A chain wheel drives each side of a robot's lifting arm. The piece that joins wheel, arm and pivot shaft is yours; we need two.

Distances are from the robot's centre line, along the shaft. The chain wheel occupies 48.45 to 55.65 mm. It has a 40.1 mm bore and four 10.5 mm holes on a 29 mm radius. The arm's side plate occupies 73.65 to 80 mm, with a 36.3 mm bore and four like holes on the same radius, turned 45° from the wheel's. Beyond it, a fixed wall from 92.65 to 99 mm has a 40 mm hole, and the bearing's inner ring, 34 mm outside, starts at 99 mm.

The shaft is 25 mm, with an 8 × 7 mm key. Each side must pass 240 N m when the drive slips, and the arm must not wander sideways.

Apart from the threads and keyway, everything here is round and shares one axis, so I turn it from C45 and then broach the keyway.

An 80 mm flange, 18 mm thick, fills the space between chain wheel and side plate. Eight M10 threads on the 29 mm radius serve both: four for the wheel from one side and four for the plate from the other. At 240 N m each set of four takes 240 / 0.029 / 4 = 2.1 kN per screw. The drive torque therefore goes straight from wheel to arm, and the key only keeps the shaft turning with them.

A 40 mm spigot, 7 mm long, centres the chain wheel. On the other side a 36 mm neck centres the arm, passes through the wall's hole with 2 mm all round, and stops 0.2 mm short of the bearing ring. The two necks thus hold the arm sideways without spacers.

The keyway limits the chamfer on the neck's end. A 2 mm chamfer leaves a 32 mm face, and the keyway's corners, 16.3 mm from the axis, break out through it by 0.3 mm. I therefore make it 1.2 mm: the face is then 33.6 mm, still within the bearing ring's 34 mm, and 0.5 mm of metal stays outside the corners.

The part in OpenSCAD (millimetres):

```openscad
// Arm hub.
//
// z = 0 is the flange's face against the side plate, 73.65 mm from the robot's centre line; +Z points outward, to the bearing.

$fn = 96;

PLATE = 6.35;  // quarter-inch stock for 6 mm plate
PLAY = 0.2;  // between the neck's end and the bearing ring
CHAMFER = 0.5;
NECK_CHAMFER = 1.2;  // keeps the neck's end within the bearing ring, and metal outside the keyway's corners
CHEEK_Y = 80;
ARM_HUB_D = 80;
ARM_HUB_T = 18;
ARM_HUB_BOLT_R = 29;
ARM_HUB_BOLTS = 8;
ARM_HUB_PILOT_D = 40;
ARM_HUB_PILOT_L = 7;
ARM_HUB_NECK_D = 36;
PIVOT_D = 25;
PIVOT_KEY = [8, 7, 36];
KEY_DEPTH = [[5, 3], [6, 3.5], [8, 4]];
BULKHEAD_Y = 99;
ARM_HUB_NECK_L = BULKHEAD_Y - PLAY - (CHEEK_Y - PLATE);
eps = 0.01;

// From the axis of a hub to the back of its DIN 6885 keyway.
function keyway_top(d, key) = d / 2 + key[1] - lookup(key[0], KEY_DEPTH) + 0.3;

// A keyway on +X, from the axis outward.
module keyway(d, key) {
    translate([0, -key[0] / 2])
        square([keyway_top(d, key), key[0]]);
}

// A closed section in radius and height, to revolve about Z.
module arm_hub_section() {
    bore = PIVOT_D / 2;
    neck = ARM_HUB_NECK_D / 2;
    flange = ARM_HUB_D / 2;
    pilot = ARM_HUB_PILOT_D / 2;
    c = CHAMFER;
    back = -ARM_HUB_T - ARM_HUB_PILOT_L;
    front = ARM_HUB_NECK_L;
    polygon([
        [bore + c, front], [neck - NECK_CHAMFER, front], [neck, front - NECK_CHAMFER], [neck, 0],
        [flange - c, 0], [flange, -c], [flange, c - ARM_HUB_T], [flange - c, -ARM_HUB_T],
        [pilot, -ARM_HUB_T], [pilot, back + c], [pilot - c, back],
        [bore + c, back], [bore, back + c], [bore, front - c],
    ]);
}

difference() {
    rotate_extrude() arm_hub_section();
    translate([0, 0, -ARM_HUB_D])
        linear_extrude(2 * ARM_HUB_D) keyway(PIVOT_D, PIVOT_KEY);
    for (i = [0 : ARM_HUB_BOLTS - 1])
        rotate([0, 0, i * 360 / ARM_HUB_BOLTS])
            translate([ARM_HUB_BOLT_R, 0, -ARM_HUB_T - eps])
                cylinder(d = 10, h = ARM_HUB_T + 2 * eps);
}
```
